Two bought fans cool the electrics in the base of a disinfection tower. Design what holds them and keeps the blown air from turning back into the base.

Take the floor plate's top as z = 0 and the fans' outlet face as x = 0, with air moving toward +x. The fans are 92 x 92 x 25 mm, 100 g each, with an 88 mm air opening and M4 clearance holes on an 82.5 mm square. Their centres are at y ±48, z = 58. They are screwed on at the bench from their intake side; nobody can hold a nut behind them.

The vented skirt stands at x = 34 in the middle and curves in to x = 26 at y ±103. The deck's underside is at z = 123. The floor has M4 threads at x = 12, y ±60. Indoor air, 500 a year.

This is a light wall with two holes, so I cut it from 1.5 mm galvanised sheet and bend it. The zinc is already on, and indoor air asks for no more.

The wall is 206 mm wide and 114 high, which leaves 9 mm under the deck. Two 88 mm openings match the fans. A wing at each side runs 20 mm toward the skirt, leaving about 6 mm there, so most of the air has to leave by the vents.

Sheet of 1.5 mm holds only two turns of an M4 thread. The eight fan holes are therefore 5.4 mm, for clinch nuts pressed in from the outlet side, and the screws need no second hand. A 19 mm foot bends the same way as the wings and takes the two floor screws. The wings and the wall's two ends stop 4.5 mm above the floor, and the foot is narrower than the wall, so the bends don't run into each other.

CAD program (build123d, mm):

```python
"""Fan bracket."""

from build123d import *

CLEAR = {2.5: 2.9, 3: 3.4, 4: 4.5, 6: 6.6, 8: 9}  # clearance holes
CLINCH_HOLE = {3: 4.2, 4: 5.4, 6: 8.7}


def grid(dx, dy, x=0, y=0):
    return [(x + i * dx / 2, y + j * dy / 2) for j in (-1, 1) for i in (-1, 1)]


THIN, RELIEF = 1.5, 4.5  # sheet thickness; how far above the floor the wings and the wall's two ends stop
FAN_YS = (-48, 48)
FAN_H = 58
FAN_HOLES = 82.5
FAN_BORE = 88
BAFFLE_W, BAFFLE_H, BAFFLE_WING, BAFFLE_FOOT, BAFFLE_HOLES = 206, 114, 20, 19, [(12, -60), (12, 60)]
FAN_SCREWS = [p for y in FAN_YS for p in grid(FAN_HOLES, FAN_HOLES, y, FAN_H)]


def folded(middle, t, plane=Plane.XZ):
    """The section of a sheet along its middle line, with an inside radius of one thickness."""
    with BuildSketch(plane) as section:
        with BuildLine():
            FilletPolyline(middle, radius=1.5 * t)
        trace(line_width=t)
    return section.sketch


def pierced(groups):
    with BuildSketch() as holes:
        for d, places in groups:
            with Locations(places):
                Circle(d / 2)
    return holes.sketch


def upright(t, relief, width, height, wing, foot, holes):
    """A wall on x = 0 to t with a foot toward +x, and a wing at each side that reaches x = wing."""
    y = (width - t) / 2
    with BuildPart() as wall:
        with BuildSketch(Plane.XY.offset(relief)):
            add(folded([(wing, -y), (t / 2, -y), (t / 2, y), (wing, y)], t, Plane.XY))
        extrude(amount=height - relief)
        extrude(folded([(t / 2, 2 * relief), (t / 2, t / 2), (foot, t / 2)], t), width / 2 - 2 * relief, both=True)
        with Locations([(*at, t) for at in holes]):
            Hole(CLEAR[4] / 2, t)
    return wall.part


with BuildPart() as bracket:
    add(upright(THIN, RELIEF, BAFFLE_W, BAFFLE_H, BAFFLE_WING, BAFFLE_FOOT, BAFFLE_HOLES))
    with BuildSketch(Plane.YZ):
        add(pierced([(FAN_BORE, [(y, FAN_H) for y in FAN_YS]), (CLINCH_HOLE[4], FAN_SCREWS)]))
    extrude(amount=THIN, mode=Mode.SUBTRACT)

result = bracket.part
```
